- Job: pass a thumb's two-second press to a small switch inside a quadcopter's tail.
- Datum: z 0 on the sill under the button; y 0 at the tail's outer face at button height, +y outward; x 0 in the middle.
- Tail wall: 1.1 mm thick, leaning 2° inward as it rises. Its window is 8.4 mm wide and runs from the sill to z 3.35.
- Switch plunger: 1.7 × 0.8 mm, centred at z 1.7, tip at y −2.5; it travels 0.2 mm and needs 2.2 N.
- The button must not fall out, rattle the switch closed or be pressed by packing that lies against the tail.
- It is laid in from above before the upper shell closes.
- 100,000 a year.

Packing must not press it, so the face lies flush with the tail. The visible part is 8 mm wide and 3 mm high, with 0.1 to 0.3 mm of play on each side in the window.

A flange 1 mm thick keeps it in. It reaches 1 mm beyond the button at both sides and above, and overlaps the wall by about 0.8 mm. Below there is none, because the sill already supports the button and a flange would lift it.

With the flange against the wall, its back stands 0.3 mm from the plunger, so the switch stays open at rest. A press takes up that 0.3 mm and then the switch's own 0.2 mm. The button sinks only half a millimetre and stays guided by the window.

It is a plain ABS moulding, parted on the flange's back. The outer edge is rounded by 0.4 mm for the thumb.

The part in FreeCAD (millimetres):

```python
"""Power button. It lies on its back on z = 0: its outer face looks to +z and its top to -y, with its underside at y = 0"""

import math

import FreeCAD as App
import Part
from FreeCAD import Vector

DRAFT = 1
BUTTON_W = 8
BUTTON_H = 3
BUTTON_L = 1.2
FLANGE_T = 1


def patch(x0, x1, y0, y1, radius, z):
    """A rounded rectangle between its edges, at height z."""
    centres = [
        (x0 + radius, y0 + radius, 180),
        (x1 - radius, y0 + radius, 270),
        (x1 - radius, y1 - radius, 0),
        (x0 + radius, y1 - radius, 90),
    ]
    arcs = [Part.makeCircle(radius, Vector(x, y, z), Vector(0, 0, 1), a, a + 90)
            for x, y, a in centres]
    edges = []
    for i, arc in enumerate(arcs):
        following = arcs[(i + 1) % 4]
        edges += [arc, Part.makeLine(arc.Vertexes[-1].Point, following.Vertexes[0].Point)]
    return Part.Wire(edges)


def wall(x0, x1, y0, y1, radius, z0, z1, draft=DRAFT):
    """A drafted extrusion: the rounded rectangle lies at z0 and narrows toward z1."""
    d = abs(z1 - z0) * math.tan(math.radians(draft))
    return Part.makeLoft([
        patch(x0, x1, y0, y1, radius, z0),
        patch(x0 + d, x1 - d, y0 + d, y1 - d, radius - d, z1),
    ], True, True)


flange = wall(-BUTTON_W / 2 - 1, BUTTON_W / 2 + 1, -BUTTON_H - FLANGE_T, 0, 0.5, 0, FLANGE_T)
button = wall(-BUTTON_W / 2, BUTTON_W / 2, -BUTTON_H, -0.03, 0.6, FLANGE_T, FLANGE_T + BUTTON_L)
button = flange.fuse(button).removeSplitter()
top_edges = [e for e in button.Edges if e.CenterOfMass.z > FLANGE_T + BUTTON_L - 0.001]
button = button.makeFillet(0.4, top_edges)

result = button
Part.show(result)
```
